An air cylinder pushes a small slide that collects one nut at a time from a track. Bought cylinders differ slightly in where their rod stops, yet the slide's groove must line up with the track. This part sits between rod and slide and takes up the difference.

Datum: the push axis and the slide's end face.
- Rod: 10 mm diameter, with an M6 thread in its end. Its face stands nominally 3 mm from the slide.
- An M6 stud on the axis joins rod and slide through the gap.
- The slide runs in a channel 10.4 mm wide, centred on the axis, with its floor 7 mm below. Nothing may rub there.
- Slide and track grooves are 8.4 mm wide for nuts of 8 mm; they should agree within 0.1 mm.
- Load: 188 N pushing and 141 N pulling, plus the stud's tightening force. Stroke 30 mm.
- Fitted by hand at assembly, 120 a year.

Adjusting by thread would leave the joint loose or the slide turned. A solid ring, faced to length for its own cylinder, keeps the stud tight and the position fixed.

The ring is turned from C45 bar and, once fitted, nominally 3 mm long. A blank of that length would be too short for every cylinder whose rod stops more than 3 mm from the slide, since facing only shortens it. So the model is a blank 5 mm long, which gives 2 mm to face off at the nominal length. The fitter measures the length that the cylinder needs, and the ring is faced to it. The second face is turned in soft jaws, so both stay parallel and the slide isn't pulled askew in its channel.

The bore is 6.4 mm, an easy fit on the M6 stud. The outside is 9.5 mm. Even shifted by the full 0.2 mm of play, the ring reaches 4.95 mm from the axis, and the channel's wall is at 5.2 mm.

The face has 39 mm², so 188 N makes only 5 MPa. Most of the strength is there for the stud's tightening. The blanks are tumbled and blackened; the end that is faced at assembly stays bright, and is deburred and oiled.

The model, in CadQuery:

```python
"""Slide shim. Between rod and slide; it is faced to suit its cylinder, so that the slide's groove lines up with the track."""

import cadquery as cq

SLIDE_SHIM = (6.4, 9.5, 3)  # bore, outside, nominal length once fitted
FACING_STOCK = 2  # what the blank is longer, to be faced off to suit its cylinder


def make_ring(inside, outside, width):
    return cq.Workplane("XY").circle(outside / 2).circle(inside / 2).extrude(width)


inside, outside, length = SLIDE_SHIM
result = make_ring(inside, outside, length + FACING_STOCK)
```
